In a servo motor's front flange, the outer ring of a 40 × 80 × 18 ball bearing must be kept from moving rearward when a 19 kg rotor and a 10 kg coupling bear down on it, about 285 N with the shaft pointing up. The ring's rear face is the datum: it is exposed from 68 to 80 mm diameter and stands 0.2 mm proud of the flange, which has four M5 threads, 10 deep, on a 97 mm circle. A 48 mm shaft shoulder turns inside, the stator winding begins at 118 mm diameter, and a rotor ring turns 19 mm behind the datum; 3000 a year, in dry air at up to 100 °C.

A flat plate does this job, so it is laser-cut from 4 mm S355 and zinc plated, with no tooling to pay for. Its 72 mm bore covers 4 mm of the bearing's outer ring all round and stays clear of the turning shoulder by 12 mm a side.

The plate bears on the ring before it reaches the flange, because the ring stands 0.2 mm proud. The screws therefore clamp the bearing itself.

A full disc wide enough for the screws would come close to the winding all round. I use a 96 mm disc with four ears of 7 mm radius, 111 mm over their tips, which leaves 3.5 mm to the winding only at the ears. Fillets of 4 mm join ears and disc. M5 × 12 screws reach about 8 mm into the threads, and their heads end 9 mm behind the datum, well short of the rotor.

The part in FreeCAD (millimetres):

```python
"""Bearing retainer."""

import math

import FreeCAD as App
import Part
from FreeCAD import Vector

CLEARANCE = {3: 3.4, 4: 4.5, 5: 5.5, 8: 9}
RETAINER_PCD = 97
RETAINER_BORE, RETAINER_D, RETAINER_EAR, RETAINER_T = 72, 96, 14, 4
FILLET_R = 4

Z = Vector(0, 0, 1)


def flip(p):
    return Vector(p.x, -p.y, p.z)


# Centre of the fillet that touches both the disc and the ear on +X
disc_r, ear_r = RETAINER_D / 2, RETAINER_EAR / 2
ear = Vector(RETAINER_PCD / 2, 0, 0)
to_disc, to_ear = disc_r + FILLET_R, ear_r + FILLET_R
x = (to_disc**2 - to_ear**2 + ear.x**2) / (2 * ear.x)
centre = Vector(x, math.sqrt(to_disc**2 - x**2), 0)

# Ends and middle of the fillet arc
on_disc = centre * (disc_r / to_disc)
on_ear = ear + (centre - ear) * (ear_r / to_ear)
inward = (on_disc + on_ear) * 0.5 - centre
middle = centre + inward * (FILLET_R / inward.Length)

# One quarter of the outline: an ear with its fillets, then the disc's rim
rim = disc_r * math.sqrt(0.5)
quarter = [
    Part.Arc(flip(on_disc), flip(middle), flip(on_ear)).toShape(),
    Part.Arc(flip(on_ear), ear + Vector(ear_r, 0, 0), on_ear).toShape(),
    Part.Arc(on_ear, middle, on_disc).toShape(),
    Part.Arc(on_disc, Vector(rim, rim, 0), Vector(on_disc.y, on_disc.x, 0)).toShape(),
]
edges = [e.rotated(Vector(), Z, 90 * i) for i in range(4) for e in quarter]
plate = Part.Face(Part.Wire(edges))
retainer = plate.extrude(Vector(0, 0, RETAINER_T))

holes = [Part.makeCylinder(RETAINER_BORE / 2, RETAINER_T + 2, Vector(0, 0, -1))]
for i in range(4):
    hole = Part.makeCylinder(CLEARANCE[5] / 2, RETAINER_T + 2, ear - Z)
    holes.append(hole.rotated(Vector(), Z, 90 * i))

result = retainer.cut(holes)
Part.show(result)
```
